Hard nylon feet, 1 to 1.2 mm thick, are bonded to the skin side of a rubber sheet that wraps a child's palm. They must not be felt through an hour's wear. Measured across from mid-palm, negative toward the thumb, and up from the sheet's lower edge, the feet lie from -11.5 to 36 mm and from 104 to 173.7 mm, just under the sheet's upper edge at 174 mm. An oval thumb hole of 47 x 54 mm, centred at (-28.5, 137), cuts into that area and must stay clear. The palm is nearly flat in the middle and curves to a radius of 22 mm at both edges. Forty a year, exposed to sweat and wiping.

One soft patch over all the feet leaves fewer edges on the skin than a pad for each. It is self-adhesive closed-cell foam, which does not soak up sweat, and is laser-cut flat, so each child's pattern is only a new file.

At 3 mm it is more than twice as thick as the thickest foot, so the foam can give over the feet and still cushion them. It spans -14 to 39 mm across and 101 to 173.5 mm in height, which stops just short of the sheet's upper edge and leaves 0.2 mm of the uppermost feet's rims bare.

Toward the thumb, a concave arc of 30 mm radius cuts it back 0.2 mm behind the rim of the hole, so no foam stands in the opening. The corners are rounded by 4 mm. The foam is flexible enough to follow the curved edges of the palm without cuts.

CAD program (CadQuery, mm):

```python
"""Palm liner. A patch of foam with round corners, cut back from the rim of the thumb hole. It is drawn at its free thickness over the feet, in the curve that the palm gives it.

The origin is the middle of the thumb-side edge before the arc is cut, halfway through the foam: -14 across and 137.25 up from the sheet's lower edge.
From there x runs up the arm, y toward the sheet, and z round the palm toward the little finger. The frame is the rubber sheet.
"""

import math
import cadquery as cq

PLAY = 0.2
ARCS = (0, 2, 107, 165, 180)
PALM_EDGE = 22  # radius, the same all along the frame
FOREARM = (0, -30, 31.5, -29.5, 22, PALM_EDGE)
KNUCKLES = (175, -32.5, 33.5, -21, 17.5, PALM_EDGE)
SHEET = 0.6
THUMB_HOLE_AT, THUMB_HOLE = (-28.5, 137), (47, 54)
TAPE = 1.0
SPIRAL = SHEET + 2 * TAPE  # in one turn the sheet rises by this much, and so lies over itself and both tapes
LINER, LINER_CORNER, LINER_BITE = 3, 4, 30  # the bite is an arc that follows the rim of the thumb hole
PALM_LINER = (-14, 39, 101, 173.5)  # across from and to, height from and to


def facing(turn):
    """Outward, so many degrees round from the middle of the palm."""
    return cq.Vector(math.sin(math.radians(turn)), -math.cos(math.radians(turn)), 0)


def arc_radii(row):
    """The palm's arc gives a section its width; flank and back bring it round to the middle of the back."""
    _, x0, x1, palm, back, edge = row
    chords = [facing(last) - facing(first) for first, last in zip(ARCS, ARCS[1:])]
    middle = edge + ((x1 - x0) / 2 - edge) / chords[0].x
    rest = cq.Vector(0, back - palm, 0) - chords[0] * middle - chords[1] * edge
    area = chords[2].cross(chords[3]).z
    return middle, edge, rest.cross(chords[3]).z / area, chords[2].cross(rest).z / area


def oval_point(row, turn):
    """Where a row's section faces that way."""
    z, x0, x1, palm, _, _ = row
    turn = (turn + 180) % 360 - 180
    passed = [facing(math.copysign(min(abs(turn), end), turn)) for end in ARCS]
    point = cq.Vector((x0 + x1) / 2, palm, z)
    for first, last, radius in zip(passed, passed[1:], arc_radii(row)):
        point = point + (last - first) * radius
    return point


def skin_point(turn, z, height=0.0):
    """So far off the straight line that joins the like points of two rows. Such lines make a surface that unrolls flat."""
    low, high = oval_point(FOREARM, turn), oval_point(KNUCKLES, turn)
    return low + (high - low) * ((z - low.z) / (high.z - low.z)) + facing(turn) * height


def wall_point(turn, z, height=0.0):
    """So far off the frame's inner face, which winds round the arm as a spiral."""
    return skin_point(turn, z, height - SPIRAL * turn / 360) - facing(turn + 90) * (SPIRAL / math.tau)


def girth(z, turn):
    """Distance along the frame from the middle of the palm, measured degree by degree."""
    side = 1 if turn > 0 else -1
    points = [wall_point(side * step, z) for step in range(abs(turn) + 1)]
    return side * sum((b - a).Length for a, b in zip(points, points[1:]))


def along(run, distance):
    """The place so far along the liner; it goes on straight past both ends."""
    place = cq.Location((0, 0, 0))
    for length, angle in run:
        step = min(max(distance, 0), length)
        if angle:
            radius = length / math.radians(angle)
            bend = cq.Location((0, 0, 0), (1, 0, 0), angle * step / length)
            place = place * cq.Location((0, -radius, 0)) * bend * cq.Location((0, radius, 0))
        else:
            place = place * cq.Location((0, 0, step))
        distance -= step
    return place * cq.Location((0, 0, distance))


def face_of(place):
    """The plane of the liner at a place: x across its width, y back along it, z toward the sheet."""
    return cq.Plane(place * cq.Location((0, 0, 0), (1, 0, 0), -90))


def palm_liner():
    """Straight across the palm, and round both its edges."""
    first, last, low, high = PALM_LINER
    z = (low + high) / 2
    near, far = (girth(z, side * ARCS[1]) for side in (-1, 1))
    bends = [
        (length * (1 - LINER / 2 / PALM_EDGE), math.degrees(length / PALM_EDGE) + 2 * ARCS[1])
        for length in (near - first, last - far)
    ]
    run = (bends[0], (far - near, 0), bends[1])
    bite = (THUMB_HOLE_AT[1] - z, THUMB_HOLE_AT[0] + THUMB_HOLE[0] / 2 + PLAY - near + run[0][0])
    return run, high - low, bite


def strip(run, width, thickness):
    """The whole stretch of the liner: a bend, a flat and a bend."""
    a = run[0][0]
    b = a + run[1][0]
    end = b + run[2][0]

    def spot(distance, side):
        place = along(run, distance) * cq.Location((0, side * thickness / 2, 0))
        _, y, z = place.toTuple()[0]
        return y, z

    return (
        cq.Workplane("YZ")
        .moveTo(*spot(0, -1))
        .threePointArc(spot(a / 2, -1), spot(a, -1))
        .lineTo(*spot(b, -1))
        .threePointArc(spot((b + end) / 2, -1), spot(end, -1))
        .lineTo(*spot(end, 1))
        .threePointArc(spot((b + end) / 2, 1), spot(b, 1))
        .lineTo(*spot(a, 1))
        .threePointArc(spot(a / 2, 1), spot(0, 1))
        .close()
        .extrude(width / 2, both=True)
    )


run, width, bite_at = palm_liner()

length = sum(step for step, _ in run)
part = strip(run, width, LINER)

# round corners at both ends
rounded = cq.Sketch().rect(width, 3 * LINER_CORNER).vertices().fillet(LINER_CORNER)
for distance, turn in ((0, 0), (length, 180)):
    plane = face_of(along(run, distance) * cq.Location((0, 0, 0), (0, 1, 0), turn))
    kept = (
        cq.Workplane(plane)
        .center(0, -1.5 * LINER_CORNER)
        .placeSketch(rounded)
        .extrude(2 * LINER, both=True)
    )
    waste = (
        cq.Workplane(plane)
        .rect(width + 2 * LINER, 2 * LINER_CORNER)
        .extrude(2 * LINER, both=True)
        .cut(kept)
    )
    part = part.cut(waste)

# the bite
bite = (
    cq.Workplane(face_of(along(run, bite_at[1])))
    .center(bite_at[0], LINER_BITE)
    .circle(LINER_BITE)
    .extrude(2 * LINER, both=True)
)

result = part.cut(bite)
```
